A tracked inspection robot needs a removable front panel that takes knocks from obstacles and carries the stop button and the payload's cable outlet. Measured from the hull's middle line and the ground, it fits between walls at y ±93.5 mm, under a deck at z 114 and down to the floor's underside at z 56; M4 threads lie behind it at y ±87.5, z 65.5 and 102.5, and M3 threads at y ±75, z 65.5. The button's 22 mm bezel sits in a pod behind the panel at y -67, z 93, with M3 screws 16.5 above and below, and a rubber grommet made for a 25 mm hole in 2 mm sheet goes at y 62, z 93; 200 a year.

The grommet settles the thickness at 2 mm. In 6061-T6 that makes a stiff, light cover, laser-cut flat and anodised against damp.

- At 186.4 × 58 mm it leaves 0.3 mm to each wall and ends flush with the floor's underside.
- Four 4.5 mm holes fix it to the hull and two of 3.4 mm to the floor, so it also ties the floor's front edge to the walls.
- The button's hole is 23 mm, 0.5 mm clear all round the bezel. The bezel can therefore sit back in its pod, where a wall can't press it.
- The pod's upper screw hole ends 2.8 mm below the panel's top edge.
- The grommet has a plain 25 mm hole.
- The lower edge has a shallow notch, 76 mm wide at its mouth and 5 mm high.

The model, in build123d:

```python
"""Front panel, lying flat: x and y here are the hull's y and z, from the same middle line and ground, and the outer face looks to +z."""

from build123d import *

COVER = 2  # thickness of the panel, and of the deck above it
CLEAR = {2.5: 2.9, 3: 3.4, 4: 4.5}  # ISO 273, medium
EDGE_R = 1
WALL_IN = 93.5
HULL_TOP, HULL_BOTTOM = 116, 56
DECK_UNDER = HULL_TOP - COVER
COVER_HALF = WALL_IN - 0.3
BLOCK_W = 12
SCREW_Y = WALL_IN - BLOCK_W / 2
PANEL_TOP_Z, PANEL_LOW_Z = 102.5, 65.5
LIP_SCREW_Y = 75
BUTTON_AT = (-67, 93)
BEZEL_HOLE = 23
POD_SCREW_PITCH = 33
GROMMET_AT, GROMMET = (62, 93), (25, 19, 31, 2, 0.8)  # the payload's leads leave here: hole, bore, flange, its thickness, skin
FRONT_NOTCH = (38, 30, 5)  # half widths below and above, height
SIDES = (-1, 1)  # right, left


def outline(corners):
    """A face through (x, y) or (x, y, radius) corners."""
    with BuildSketch() as sketch:
        with BuildLine():
            Polyline(*[corner[:2] for corner in corners], close=True)
        make_face()
        for x, y, radius in [corner for corner in corners if len(corner) == 3]:
            fillet(sketch.vertices().sort_by_distance((x, y, 0))[0], radius)
    return sketch.sketch


def both_ways(half, middle=0):
    """Corners right of a middle line, and their mirror images after them."""
    return [(middle + x, *rest) for x, *rest in half] + [(middle - x, *rest) for x, *rest in half[::-1]]


PANEL_SCREWS = [(side * SCREW_Y, z) for side in SIDES for z in (PANEL_TOP_Z, PANEL_LOW_Z)]
LIP_SCREWS = [(side * LIP_SCREW_Y, PANEL_LOW_Z) for side in SIDES]
POD_SCREWS = [(0, rise * POD_SCREW_PITCH / 2) for rise in (-1, 1)]


def end_panel(notch):
    with BuildPart() as panel:
        with BuildSketch():
            add(outline(both_ways([*notch, (COVER_HALF, HULL_BOTTOM, EDGE_R), (COVER_HALF, DECK_UNDER, EDGE_R)])))
        extrude(amount=COVER)
        with Locations(*PANEL_SCREWS):
            Hole(CLEAR[4] / 2)
        with Locations(*LIP_SCREWS):
            Hole(CLEAR[3] / 2)
    return panel.part


below, above, height = FRONT_NOTCH
with BuildPart() as panel:
    add(end_panel([(above, HULL_BOTTOM + height, 2), (below, HULL_BOTTOM, 2)]))
    with Locations(BUTTON_AT):
        Hole(BEZEL_HOLE / 2)
        with Locations(*POD_SCREWS):
            Hole(CLEAR[3] / 2)
    with Locations(GROMMET_AT):
        Hole(GROMMET[0] / 2)

result = panel.part
```
